The housing carries the drive shaft of a belt slide, and the motor's mount hangs from it. Datum: joint face to the beam's flange, slide base face, centre line.

- Flange: M5 threads, 9.7 mm deep, at (±28, 33) and (±28, 49); dowels at (±17, 12)
- Shaft: vertical, arrives assembled, 39 mm from the joint; lower bearing 28 × 8 mm, top at 22.7 mm; upper bearing 24 × 6 mm, underside at 43.3 mm; 21 mm flanges
- Belt: 15 mm wide, middle at 33 mm; reachable from the rear, behind a plate on four M3
- Belt pull: 660 N
- Bearing retainer: 46 mm disc, four M3 on a 38 mm circle
- Motor mount: seats at 5 mm, 48 mm register, four M5 at 30 × 54 mm, 3 mm dowel 29 mm to the side
- M4 earth thread at the rear
- Below 60 mm height, within 80 mm width; 1,200 a year

The shaft arrives assembled, so it must enter from one side. All bores therefore step down from below: 48 mm for retainer and mount, 28 mm for the lower bearing, a 26 mm passage, 24 mm for the upper bearing. They are cut in one set-up, which keeps both bearings and the motor in line.

The lower bearing sits against a shoulder and fixes the height. The upper one has 0.3 mm free above it, so tolerances cannot jam the pair. It carries 660 × 14.3 / 27.6 = 342 N, only 2.4 MPa on its seat.

Along the beam the section is constant: a 42 × 18.5 mm tunnel for the belt, open at the rear for belt changes, and four screw passages. That suits a sawn 6063-T6 profile, 81 mm long, 70 mm wide and 51 mm high. Counterbores 19.5 mm deep let M5 × 70 screws reach 8.5 mm into the flange. The outside is painted, but stays bare round the earth thread.

The model, in CadQuery:

```python
"""Drive housing."""

import math
import cadquery as cq

BODY_L = 1030
BODY_W = 70
EDGE_R = 3
DOWEL_DEPTH = 4.5
DOWEL_SLIP = 3.03
LEAD = 0.5                                             # lead-in on the register and both bearing seats
BELT_Z = 33
TEETH_W = 16
RIM_T = 1.2
DRIVE_X = 1143
CLAMP_THREAD = 6
FLANGE_T = 12
HOUSING_L = 81
HOUSING_Z = 5
HOUSING_TOP = 56
CBORE_D = 9.2
TUNNEL_W, TUNNEL_Z, TUNNEL_TOP = 42, 24.5, 43
TIE_Y, TIE_LOW, TIE_HIGH = 28, 33, 49                  # housing screws
TIE_DEPTH = 19.5
HOUSING_DOWEL_Y, HOUSING_DOWEL_Z = 17, 12
CLOSING_LOW, CLOSING_HIGH, CLOSING_THREAD = (28, 24.5), (17, 49), 6.5
EARTH_Y = 14
EARTH_Z = 12
EARTH_THREAD = 8.5
LOWER_BEARING, UPPER_BEARING = (12, 28, 8), (12, 24, 6)             # 6001 and 6901
BOSS_T = 1.1
PASSAGE_D = 26
RELIEF_D = 20
RELIEF_DEPTH = 1.5
LOWER_TOP = BELT_Z - TEETH_W / 2 - RIM_T - BOSS_T
LOWER_Z, UPPER_Z = LOWER_TOP - LOWER_BEARING[2], 2 * BELT_Z - LOWER_TOP
UPPER_TOP = UPPER_Z + UPPER_BEARING[2]
UPPER_FLOOR = UPPER_TOP + 0.3                          # the lower bearing locates the shaft, the upper one floats
RECESS_D = 48
RETAINER_PCD = 38
MOUNT_SCREWS, MOUNT_THREAD, MOUNT_DOWEL = (30, 54), 11, (0, 29)
BODY_X = 62
FLANGE_X = BODY_X + BODY_L
HOUSING_X = FLANGE_X + FLANGE_T
AXIS_IN_HOUSING = DRIVE_X - HOUSING_X
SCREWS = {3: (0.5, 3.4, 5.5, 2.5), 4: (0.7, 4.5, 7, 3), 5: (0.8, 5.5, 8.5, 4), 6: (1, 6.6, 10, 5)}
CLEAR = {d: row[1] for d, row in SCREWS.items()}


def grid(a, b, at=(0, 0)):
    return [(at[0] + i * a / 2, at[1] + j * b / 2) for i, j in ((-1, -1), (1, -1), (1, 1), (-1, 1))]


def pair(y, z):
    return [(-y, z), (y, z)]


def ring(d, count, start=0):
    return [(d / 2 * math.cos(a), d / 2 * math.sin(a)) for a in (math.radians(start + 360 * k / count) for k in range(count))]


HOUSING_DOWELS = pair(HOUSING_DOWEL_Y, HOUSING_DOWEL_Z)
TIES = pair(TIE_Y, TIE_LOW) + pair(TIE_Y, TIE_HIGH)
CLOSING_SCREWS = pair(*CLOSING_LOW) + pair(*CLOSING_HIGH)
RETAINER_SCREWS = ring(RETAINER_PCD, 4, 45)


def underside(z):
    """Workplane on the drive axis that looks down; its y is the housing's y."""
    return cq.Workplane(cq.Plane((AXIS_IN_HOUSING, 0, z), (-1, 0, 0), (0, 0, -1)))


def tap_drill(d, thread):
    """Diameter and depth of the hole under a blind thread."""
    return d - SCREWS[d][0], thread + 3 * SCREWS[d][0]


def tapped(body, face, spots, d, thread):
    return (
        body.copyWorkplane(face)
        .pushPoints(spots).hole(d, thread)
        .pushPoints(spots).hole(*tap_drill(d, thread))
    )


near_end = cq.Workplane(cq.Plane((0, 0, 0), (0, -1, 0), (-1, 0, 0)))
far_end = cq.Workplane("YZ", origin=(HOUSING_L, 0, 0))

housing = (
    cq.Workplane("XY", origin=(0, 0, HOUSING_Z))
    .box(HOUSING_L, BODY_W, HOUSING_TOP - HOUSING_Z, centered=(False, True, False))
    .edges("|X and >Z").fillet(EDGE_R)
    .edges("|X and <Z").fillet(0.5)
)

tunnel = (
    cq.Workplane("XY", origin=(0, 0, TUNNEL_Z))
    .box(HOUSING_L, TUNNEL_W, TUNNEL_TOP - TUNNEL_Z, centered=(False, True, False))
    .edges("|X").fillet(3)
)
housing = housing.cut(tunnel)

# register, lower bearing seat and passage
recess_r, lower_r, upper_r = RECESS_D / 2, LOWER_BEARING[1] / 2, UPPER_BEARING[1] / 2
lower_bore = (
    cq.Workplane("XZ", origin=(AXIS_IN_HOUSING, 0, 0))
    .polyline([
        (0, HOUSING_Z),
        (recess_r + LEAD, HOUSING_Z),
        (recess_r, HOUSING_Z + LEAD),
        (recess_r, LOWER_Z),
        (lower_r + LEAD, LOWER_Z),
        (lower_r, LOWER_Z + LEAD),
        (lower_r, LOWER_TOP),
        (PASSAGE_D / 2, LOWER_TOP),
        (PASSAGE_D / 2, TUNNEL_Z),
        (0, TUNNEL_Z),
    ])
    .close()
    .revolve(360, (0, 0, 0), (0, 1, 0))
)

# upper bearing seat and relief
upper_bore = (
    cq.Workplane("XZ", origin=(AXIS_IN_HOUSING, 0, 0))
    .polyline([
        (0, TUNNEL_TOP),
        (upper_r + LEAD, TUNNEL_TOP),
        (upper_r, TUNNEL_TOP + LEAD),
        (upper_r, UPPER_FLOOR),
        (RELIEF_D / 2, UPPER_FLOOR),
        (RELIEF_D / 2, UPPER_FLOOR + RELIEF_DEPTH),
        (0, UPPER_FLOOR + RELIEF_DEPTH),
    ])
    .close()
    .revolve(360, (0, 0, 0), (0, 1, 0))
)
housing = housing.cut(lower_bore).cut(upper_bore)

# underside: bearing retainer, mount screws and mount dowel
housing = tapped(housing, underside(LOWER_Z), RETAINER_SCREWS, 3, CLAMP_THREAD)
housing = tapped(housing, underside(HOUSING_Z), grid(*MOUNT_SCREWS), 5, MOUNT_THREAD)
housing = (
    housing.copyWorkplane(underside(HOUSING_Z))
    .pushPoints([MOUNT_DOWEL])
    .cskHole(DOWEL_SLIP, DOWEL_SLIP + 2 * 0.3, 90, DOWEL_DEPTH)
)

# end faces: dowels, housing screws, closing screws and earth screw
housing = (
    housing.copyWorkplane(near_end)
    .pushPoints(HOUSING_DOWELS)
    .cskHole(DOWEL_SLIP, DOWEL_SLIP + 2 * 0.3, 90, DOWEL_DEPTH)
)
housing = (
    housing.copyWorkplane(far_end)
    .pushPoints(TIES)
    .cboreHole(CLEAR[5], CBORE_D, TIE_DEPTH)
)
housing = tapped(housing, far_end, CLOSING_SCREWS, 3, CLOSING_THREAD)
housing = tapped(housing, far_end, [(EARTH_Y, EARTH_Z)], 4, EARTH_THREAD)

result = housing
```
